- Roofs the open sensor slot in a robot's nose and carries its navigation computer.
- Datum: x from the midline, y rearward from the body's middle, z from the floor.
- Lidar below: top at z 126, and its view must stay free.
- Slot's rear walls: top edges follow y = |x| - 321, to be covered.
- Surrounding shell: inside about 548 mm wide, front at y -368, slightly bowed.
- Rear support: upright steel face at y -148, M4 nuts at x ±60, z 150.
- Frame's steel side plates: x ±149 to ±152, from y -150 rearward at the tray's height.
- Front support: two M4 spacers, 70 mm long, down from z 204 at x ±134, y -350.
- Computer, 0.7 kg: M4 holes 80 x 146 apart about (-145, -265).
- Cables rise from below near (0, -220).
- Skirt screws below, 9.4 mm heads, at x ±218, y -296 and -192, driven from above.
- Indoors; 500 a year.

The tray has to cover a wide opening but carries under a kilogram, so 2 mm aluminium 5052 is enough, laser-cut and folded once.

Its underside lies at z 132, 6 mm above the lidar. The outline follows the shell with a 3 mm gap, and its back edges run at 45 degrees just past the slot's rear walls, so the tray covers their top edges. Nothing stands in the slot: the rear hangs on a 28 mm upturned flange and the front on the two spacers. The holes there are 5.5 mm for M4, since the supports belong to different weldments.

A 96 x 84 mm opening with 12 mm corners passes the cables and their plugs. Its bare edges would chafe the cables, so grommet edging for 2 mm sheet is glued over its front edge and over the one toward the computer. The corners leave 72 and 60 mm of these edges straight, so pieces 56 mm long serve for both. Four 13 mm holes let a driver and the 9.4 mm screw heads through to the skirt, so the tray stays in place when the skirt comes off. The computer screws into pressed nuts from above.

The model, in CadQuery:

```python
"""Front tray. Roofs the lidar slot and carries the computer.

Drawn with its underside at z = 0, which lies 132 above the floor; x and y are the robot's.
"""

from math import radians, tan
import cadquery as cq

SIDES = (1, -1)
CLINCH = {3: (4.2, 6.3, 1.5), 4: (5.4, 7.9, 2), 5: (6.4, 8.7, 2)}  # self-clinching nuts: shank, body, height


def grid(across, along, x=0, y=0):
    """The corners of a rectangle about (x, y)."""
    return [(x + i * across / 2, y + j * along / 2) for i in SIDES for j in SIDES]


def both(x, *ys):
    """Points on the left side, then their twins on the right."""
    return [(side * x, y) for side in SIDES for y in ys]


def about(centres, pattern):
    """A pattern of points, repeated about each centre."""
    return [(x + u, y + v) for x, y in centres for u, v in pattern]


LENGTH, WIDTH, CORNER_R = 792, 560, 58
SHELL_T = 3
SHELL_DRAFT = 1.5
LOOSE_HOLE = 5.5
SKIRT_Z = 22
BROW_Y, BROW_BOW = -374, 7
SHEET_T = 2
WEB_X = 149
WEB_FLANGE = 45
WEB_FRONT = -150
FRONT_MEMBER_Y = -146
CASTOR_ROWS = (-244, 330)
POST_X = 218
POST_Y = 52
POST_ACCESS = 13
RAIL_BOLT_X = 134
HANGER_Y = -350
FRONT_TRAY_Z, FRONT_TRAY_FLANGE, FRONT_TRAY_SCREWS = 132, 28, both(60, 150)
FRONT_TRAY_WAY, FRONT_TRAY_WAY_Y = (96, 84, 12), -220
COMPUTER_AT = (-145, -265)
COMPUTER_HOLES = grid(80, 146)
NOSE_SCREWS = both(POST_X, CASTOR_ROWS[0] - POST_Y, CASTOR_ROWS[0] + POST_Y)
HANGERS = both(RAIL_BOLT_X, HANGER_Y)
COMPUTER_SCREWS = about([COMPUTER_AT], COMPUTER_HOLES)


def symmetric(points):
    """Points on the left side, continued by their mirror images."""
    return [*points, *((-x, y) for x, y in points[::-1])]


def holes(plane, points, diameter, reach=5):
    """Cutters for round holes that reach to both sides of a workplane."""
    return plane.pushPoints(points).circle(diameter / 2).extrude(reach, both=True)


def plan(front, bow, z, thickness, inset=0):
    """A sheet with the body's outline at height z, drawn flat."""
    half, rear = WIDTH / 2, LENGTH / 2
    shrink = inset + (z - SKIRT_Z) * tan(radians(SHELL_DRAFT))
    return (
        cq.Workplane("XY")
        .moveTo(half, front + bow)
        .lineTo(half, rear)
        .lineTo(-half, rear)
        .lineTo(-half, front + bow)
        .threePointArc((0, front), (half, front + bow))
        .close()
        .offset2D(-shrink)
        .extrude(thickness)
        .edges("|Z")
        .fillet(CORNER_R - shrink)
    )


flange, shoulder, back = WEB_X - WEB_FLANGE - 5, WEB_FRONT - 8, FRONT_MEMBER_Y - SHEET_T

wings = [(WEB_X + 8, shoulder), (WIDTH, shoulder + WIDTH - WEB_X - 8), (WIDTH, -LENGTH)]
sheet = plan(BROW_Y, BROW_BOW, FRONT_TRAY_Z, SHEET_T, SHELL_T + 3).intersect(
    cq.Workplane("XY").polyline(symmetric(wings)).close().extrude(SHEET_T)
)

# the folded flange, bent to an inner radius of one sheet thickness
fold = (
    cq.Workplane("YZ")
    .moveTo(shoulder, 0)
    .lineTo(back - 2 * SHEET_T, 0)
    .tangentArcPoint((2 * SHEET_T, 2 * SHEET_T))
    .lineTo(back, FRONT_TRAY_FLANGE)
    .lineTo(back - SHEET_T, FRONT_TRAY_FLANGE)
    .lineTo(back - SHEET_T, 2 * SHEET_T)
    .tangentArcPoint((-SHEET_T, -SHEET_T))
    .lineTo(shoulder, SHEET_T)
    .close()
    .extrude(flange, both=True)
)

way_width, way_height, way_radius = FRONT_TRAY_WAY
way = (
    cq.Workplane("XY")
    .box(way_width, way_height, 10)
    .edges("|Z")
    .fillet(way_radius)
    .translate((0, FRONT_TRAY_WAY_Y, 0))
)

result = (
    sheet.union(fold)
    .cut(holes(cq.Workplane("XZ", origin=(0, back, 0)), about([(0, -FRONT_TRAY_Z)], FRONT_TRAY_SCREWS), LOOSE_HOLE))
    .cut(holes(cq.Workplane("XY"), HANGERS, LOOSE_HOLE))
    .cut(holes(cq.Workplane("XY"), NOSE_SCREWS, POST_ACCESS))
    .cut(holes(cq.Workplane("XY"), COMPUTER_SCREWS, CLINCH[4][0]))
    .cut(way)  # edging is glued over its front edge and the one toward the computer
)
```
